Protects two propellers at a toy submarine's stern, and keeps the rudder from being pulled out. Datum: nose on the hull's axis; x aft, z up, mm.

- Propellers: 10 across, y ±7, z 0, x 112 to 116.2.
- Stern planes: 1.7 thick about z 0, tips at y ±14.5. They end at x 109.9, with a narrower part inside y ±13.15 to x 110.8.
- Skeg: heel top z -5.4, x 112.55 to 114.3, about 2.4 thick. Above it the aft face leans forward by 0.5 up to z 0.85.
- Tail's top between the motor housings: z 0.85, about 5.6 wide.
- Rudder: vertical at x 108.4; waist 1.5 across, knob 2.2 across from z 2.25. An O-ring round the waist must be shut in at z 0.85.
- Fitted from aft, after the propellers, the rudder and its O-ring.
- Loads at the middle of the rear edge: 10 N up or down, 20 N forward.
- Nothing beyond x 122.
- 200,000 a year.

Everything here slides on from aft, so all three holds are open forward: two forks over the planes, a post against the skeg, and a tongue on top of the tail. Glue then fixes them. The tongue is 5.6 mm wide and the propellers' circles are only 4 mm apart, so each propeller is first turned until one blade points straight outward; the tongue then passes between the others.

The tongue's slot is 1.65 mm wide. It passes the rudder's 1.5 mm waist but not its 2.2 mm knob, and the tongue's underside shuts in the O-ring.

The rings have an inside radius of 6.15 mm, 1.15 clear of the blades. Side rails 1.3 x 1.5 mm and a 2.7 mm cross bar take knocks. Since such thin rails would flex, a spar joins the bar to the post between the propellers. It is 4.7 mm deep at its root: 10 N at the bar's middle gives 63.5 N mm / 8.5 mm3 = 7.5 MPa, even if the rails carry nothing. This sum doesn't cover a push at a corner, which bends a rail.

The ABS mould parts in the plane of the rails, with one slide from ahead and one from aft for the rings.

The part in CadQuery (millimetres):

```python
"""Guard frame. Two guard rings, side rails that fork over the stern planes, and a cross bar on a spar.

The spar's post is glued to the skeg and its heel, and its tongue to the top of the tail, where it forks round the rudder's waist."""

import math
import cadquery as cq

LENGTH = 122
SHAFT_Y = 7
RIB = 1
CORE_DRAFT = 0.6
GAP, LEAD_IN = 0.05, 0.3  # glue gap and play between mouldings, on each side; chamfer at the mouths of the forks and the tongue
PLAY = 0.15  # across the slot that takes the rudder's waist
LINE_D = 0.2
PLANE_T = 1.7
PLANE_X1 = 110.8
PLANE_Y = 14.5
REBATE_X = 109.9
EDGE_R = 0.35
SKEG_Y = 2.1
SKEG_X0 = 88
SKEG_Z = -10.2
HEEL_X1 = 114.3
HEEL_TOP = -5.4
SKEG_TAPER, HEEL_Y = (110.3, 112.2), 1.2  # the skeg thins to its heel, and so stays 0.7 inside the blades' tips wherever the shafts float
RING_X, RING_L, RING_R, RING_WALL = 112.6, 1.2, 7.3, 1.15
FRAME_T, SIDE_RAIL_W, CROSS_BAR_W, GUSSET = 1.5, 1.3, 2.7, 3.4
BEAD_W, BEAD_H = 0.6, 0.2  # the bead along each side rail
SPAR_TOP, SPAR_FOOT, POST_LEAN = 2.1, -2.6, 0.5  # the spar's root on the guard's stern post, which stands on the heel and leans with the skeg
TONGUE_X0, TONGUE_Y = 105.8, 2.8  # the guard's tongue lies on the tail between the nacelles
PAD_L, PAD_W, PAD_Z = 4.5, 1.9, 2.4
FORK_Y, FORK_X0, FORK_X1, FORK_LIP = PLANE_Y - SIDE_RAIL_W, 108.8, 111.4, 1
RUDDER_X = 108.4
WAIST_D = 1.5
SIDES = (-1, 1)
TOUCH = 0.02  # play of a part that lies on its seat


def slope(angle):
    return math.tan(math.radians(angle))


def skeg_plan(z):
    """The skeg seen from above at that height: it is drafted from the hull's axis down."""
    less = abs(min(z, 0)) * slope(CORE_DRAFT)
    end = HEEL_Y - (LENGTH - SKEG_TAPER[1]) * slope(CORE_DRAFT)
    side = ((SKEG_X0, SKEG_Y - less), (SKEG_TAPER[0], SKEG_Y - less), (SKEG_TAPER[1], HEEL_Y - less), (LENGTH, end - less))
    return cq.Wire.makePolygon([cq.Vector(x, -y, z) for x, y in side] + [cq.Vector(x, y, z) for x, y in side[::-1]], close=True)


def under_tongue(x):
    """The room under the guard's tongue, from its root forward to x; it opens by the draft."""
    w, h = SHAFT_Y, PLANE_T + 2 * TOUCH
    grow = 2 * abs(RING_X - x) * slope(CORE_DRAFT)
    return (
        cq.Workplane("YZ", origin=(x, 0, 0))
        .rect(w + grow, h + grow)
        .workplane(offset=RING_X - x)
        .rect(w, h)
        .loft(ruled=True)
    )


inner, bar, seat = PLANE_Y - SIDE_RAIL_W, LENGTH - CROSS_BAR_W, PLANE_T / 2 + TOUCH

opening = (
    cq.Workplane("XY")
    .polyline([(0, -inner), (bar - GUSSET, -inner), (bar, GUSSET - inner), (bar, inner - GUSSET), (bar - GUSSET, inner), (0, inner)])
    .close()
    .extrude(FRAME_T, both=True)
)
guard = (
    cq.Workplane("XY", origin=((REBATE_X + GAP + LENGTH) / 2, 0, 0))
    .box(LENGTH - REBATE_X - GAP, 2 * PLANE_Y, FRAME_T)
    .edges("|Z and >X")
    .fillet(0.6)
    .cut(opening)
)
guard = guard.edges("|X").edges("<Z").edges("<Y or >Y").chamfer(LINE_D)

for s in SIDES:
    bead = cq.Workplane("XY", origin=(REBATE_X + GAP, s * (PLANE_Y + (BEAD_H - RIB) / 2), 0)).box(
        LENGTH - RIB - REBATE_X - GAP, RIB + BEAD_H, BEAD_W, centered=(False, True, True)
    )
    guard = guard.union(bead)

front, back, foot, end = RING_X - GAP + TOUCH, HEEL_X1, HEEL_TOP + TOUCH, LENGTH - CROSS_BAR_W / 3
spar = (
    cq.Workplane("XZ")
    .polyline([
        (front, foot), (back, foot), (back + LEAD_IN, SPAR_FOOT), (end, -FRAME_T / 2), (end, FRAME_T / 2),
        (back, SPAR_TOP), (front - POST_LEAN, SPAR_TOP), (front - POST_LEAN, seat),
    ])
    .close()
    .extrude(SKEG_Y, both=True)
    .intersect(cq.Workplane(obj=cq.Solid.makeLoft([skeg_plan(z) for z in (SKEG_Z, 0, PLANE_Y)], True)))
)
guard = guard.union(spar)

side = [(TONGUE_X0, TONGUE_Y), (PLANE_X1, TONGUE_Y), (SKEG_TAPER[1], HEEL_Y - GAP), (RING_X, HEEL_Y - GAP)]
waist = (
    cq.Workplane("XY", origin=(TONGUE_X0, 0, seat))
    .slot2D(2 * (RUDDER_X - TONGUE_X0) + WAIST_D + PLAY, WAIST_D + PLAY)
    .extrude(SPAR_TOP - seat)
)
tongue = (
    cq.Workplane("XY", origin=(0, 0, seat))
    .polyline([(x, -y) for x, y in side] + side[::-1])
    .close()
    .extrude(SPAR_TOP - seat)
    .cut(waist)
    .edges("|Z")
    .edges("<X")
    .chamfer(LEAD_IN)
    .cut(under_tongue(TONGUE_X0))
)
guard = guard.union(tongue)

for s in SIDES:
    ring = (
        cq.Workplane("YZ", origin=(RING_X, s * SHAFT_Y, 0))
        .circle(RING_R)
        .circle(RING_R - RING_WALL)
        .extrude(RING_L)
        .edges("%CIRCLE")
        .edges(cq.selectors.RadiusNthSelector(-1))
        .fillet(EDGE_R)
    )
    guard = guard.union(ring)

jaw = PLANE_T / 2 + GAP
upper = [
    (FORK_X1, 0.5), (FORK_X1 - 0.7, jaw + FORK_LIP), (FORK_X0, jaw + FORK_LIP),
    (FORK_X0, jaw + 0.1), (FORK_X0 + LEAD_IN, jaw), (REBATE_X + GAP, jaw),
]
for s in SIDES:
    pad = (
        cq.Workplane("XZ", origin=(0, s * (PLANE_Y - 0.3 - PAD_W / 2), 0))
        .polyline([(LENGTH - PAD_L - 0.5, 0.5), (LENGTH - 0.2, 0.5), (LENGTH - 0.2, PAD_Z), (LENGTH - PAD_L + 0.7, PAD_Z)])
        .close()
        .extrude(PAD_W / 2, both=True)
        .edges("|Y")
        .edges(">Z")
        .fillet(0.6)
    )
    fork = (
        cq.Workplane("XZ", origin=(0, s * (FORK_Y + SIDE_RAIL_W / 2), 0))
        .polyline(upper + [(x, -z) for x, z in upper[::-1]])
        .close()
        .extrude(SIDE_RAIL_W / 2, both=True)
    )
    guard = guard.union(pad).union(fork)

result = guard
```
